Design the rotor-side wall of a balancing machine's headstock, a welded box 724 wide and 810 high, including an 8 mm top plate. Heights count from the bed's ways, y from the spindle axis, positive away from the operator.

- **Spindle housing:** spigot 150 at height 605, six M8 on a 186 circle, two of them level with the spindle axis. They screw into a ring 20 thick, welded behind the wall.
- **Guard bracket:** two M8 at y ±35, height 451. Someone may lean on it with 300 N, 338 from the wall; its foot ends 21 below the screws.
- **Guard lock:** two M5 at y 150 and 220, height 590. A cable plug 15 across passes between them.
- **Blind plug:** 32, at y -192, height 460.
- **Louvred cover:** 460 x 314, centred at height 239; M6 at y 0 and ±212, 139 above and below centre.
- **Motor:** its fan faces the wall from 122 inside, axis at 231, and needs air.
- **Ribs:** welded behind at 410 and 745.

40 a year.

One flat wall has to locate the spindle, hold the guard and let air in to the motor. I laser cut it from 8 mm S235, which welds readily to the rest of the box. It measures 724 x 802 and covers the side walls' ends.

- **Spindle bore:** cut 8 undersize, then bored to 150 in the finished weldment, because welding would pull a finished bore out of line.
- **Housing screws:** they pass through 9 mm holes, since the ring behind offers a deeper thread than the wall.
- **Bracket threads:** the load levers about the foot's lower edge, so the screws pull with 300 x 338 / 21 = 4.8 kN, or 2.4 kN each. The 8 mm plate gives M8 one diameter of thread.
- **Air opening:** 392 x 246, almost in line with the motor's fan. The cover laps it by 34 all round, which leaves room for the M6 threads. Its corners have a radius of 20.
- **Guard lock:** a 24 mm hole passes the cable plug.
- **Blind plug:** a plain 32 mm hole.

The model, in OpenSCAD:

```openscad
// Headstock front.

$fn = 96;

BED_H = 250;
AXIS_H = 605; // above the ways
HEAD_L = 490;
HEAD_HALF = 362;
HEAD_H = 810;
HEAD_T = 8;
HEAD_PLUG_D = 32;
HEAD_PLUG_Y = -192;
HEAD_PLUG_H = 460;
COVER_H = 314;
COVER_MID_H = 239;
COVER_EDGE = 18;
COVER_LAP = 34;
OPENING_R = 20;
NOSE_COVER_L = 460;
SPINDLE_FLANGE_PCD = 186;
HOUSING_D = 150;
GUARD_LOW_Z = 746;
BRACKET_SCREW_Y = 35;
BRACKET_SCREW_DOWN = 45;
INTERLOCK_Z = 840;
INTERLOCK_SCREW_YS = [150, 220];
INTERLOCK_PLUG_Y = 185;
INTERLOCK_PLUG_HOLE = 24;
CLEAR_8 = 9; // clearance hole for M8
BOTH = [-1, 1];

module drill(d, points) {
    for (p = points) translate(p) circle(d = d);
}

function cover_screws(length) = [
    for (y = [-1, 0, 1], z = BOTH)
        [y * (length / 2 - COVER_EDGE), z * (COVER_H / 2 - COVER_EDGE)]
];

// Under a louvred cover
module service_opening(length) {
    offset(r = OPENING_R)
        square([length - 2 * (COVER_LAP + OPENING_R),
                COVER_H - 2 * (COVER_LAP + OPENING_R)], center = true);
    drill(6, cover_screws(length));
}

// The plate seen from the nose: y to the right, z up
module front_profile() {
    difference() {
        translate([-HEAD_HALF, 0]) square([2 * HEAD_HALF, HEAD_H - HEAD_T]);

        translate([0, COVER_MID_H]) service_opening(NOSE_COVER_L);

        translate([0, AXIS_H]) {
            circle(d = HOUSING_D, $fn = 192);
            for (a = [0:60:300])
                rotate(a) translate([SPINDLE_FLANGE_PCD / 2, 0]) circle(d = CLEAR_8);
        }

        drill(HEAD_PLUG_D, [[HEAD_PLUG_Y, HEAD_PLUG_H]]);
        drill(8, [for (s = BOTH)
            [s * BRACKET_SCREW_Y, GUARD_LOW_Z - BED_H - BRACKET_SCREW_DOWN]]);

        drill(5, [for (y = INTERLOCK_SCREW_YS) [y, INTERLOCK_Z - BED_H]]);
        drill(INTERLOCK_PLUG_HOLE, [[INTERLOCK_PLUG_Y, INTERLOCK_Z - BED_H]]);
    }
}

module front() {
    translate([HEAD_L - HEAD_T, 0, 0])
        rotate([90, 0, 90])
            linear_extrude(height = HEAD_T)
                front_profile();
}

front();
```
